- Holds the elbow bearing of a small robot arm in its seat. The bearing is a crossed roller type, 25 x 41 x 8, with a split outer ring that must be pressed shut.
- Datum: the bearing's upper face, z = 0, on the elbow axis.
- Outer ring: its face runs from 30.5 to 41 diameter. All inside 30.1 turns.
- Width tolerance of the bearing: +0/-0.1.
- Housing: aluminium, in a recess of 58.4 diameter whose floor lies at z = -0.5, with room for M3 threads 7 deep.
- A pulley's flange turns at z = 10.6; screw heads count too.
- Load: 120 N upward at 180 mm from the axis, which tries to lift the bearing out.
- One per robot, 60 robots a year.

A split ring is only as stiff as what presses it shut, so the clamp must touch the bearing and never the housing. The bearing stands 0.5 mm proud. With the thinnest one, a gap of 0.4 still remains under the ring, and the screws' whole force goes into the bearing.

That gap means the ring bends between screws and bearing, so I take steel, 6 mm thick. It is turned from tube, faced and blackened. With M3 button heads it reaches 7.7 mm, 2.9 below the pulley.

The bore is 35: it presses on the outer 3 mm of the bearing's face and stays 2.4 mm away from the turning ring. Outside it is 58, which leaves 2.6 mm of steel beyond the screw holes on radius 24.7.

120 N x 180 mm is 21.6 N m. Over eight screws the most loaded takes about 235 N, little for an M3.

The part in build123d (millimetres):

```python
"""Clamp ring. Presses the elbow bearing's split outer ring shut, and takes the upward load on the arm. It bears on that ring only, and is stiff enough to keep its gap to the housing."""

import math
from build123d import *

UP = (0, 0, 1)
HANGING = (Align.CENTER, Align.CENTER, Align.MAX)
CUT = Mode.SUBTRACT


def sin(angle):
    return math.sin(math.radians(angle))


def cos(angle):
    return math.cos(math.radians(angle))


def polar(radius, angles, centre=(0, 0)):
    return [(centre[0] + radius * cos(a), centre[1] + radius * sin(a)) for a in angles]


CLEAR = {3: 3.4, 4: 4.5, 5: 5.5, 6: 6.6}  # ISO 273 medium
RETAINERS = polar(24.7, range(0, 360, 45))
LIP_BORE = 35
CLAMP_RING_D = 58
CLAMP_RING_T = 6


def facing(points, way):
    """Places on a face that looks that way."""
    return [Location(Plane(p, z_dir=way)) for p in points]


def on(points, z, way=UP):
    return facing([(x, y, z) for x, y in points], way)


def drill(places, d, depth):
    with Locations(*places):
        Cylinder(d / 2, depth, align=HANGING, mode=CUT)


def turned(profile, mode=Mode.ADD):
    """Revolves an outline of (radius, height) about Z; a third number chamfers that corner, or rounds it if fillet follows."""
    with BuildSketch(Plane.XZ) as section:
        Polygon(*[p[:2] for p in profile], align=None)
        for p in profile:
            if len(p) > 2:
                feature = p[3] if len(p) > 3 else chamfer
                feature(section.vertices().sort_by_distance((p[0], p[1], 0))[0], p[2])
    revolve(section.sketch, Axis.Z, mode=mode)


with BuildPart() as ring:
    turned([(LIP_BORE / 2, 0), (CLAMP_RING_D / 2, 0, 0.3), (CLAMP_RING_D / 2, CLAMP_RING_T, 0.3), (LIP_BORE / 2, CLAMP_RING_T)])
    drill(on(RETAINERS, CLAMP_RING_T), CLEAR[3], CLAMP_RING_T)

result = ring.part
```
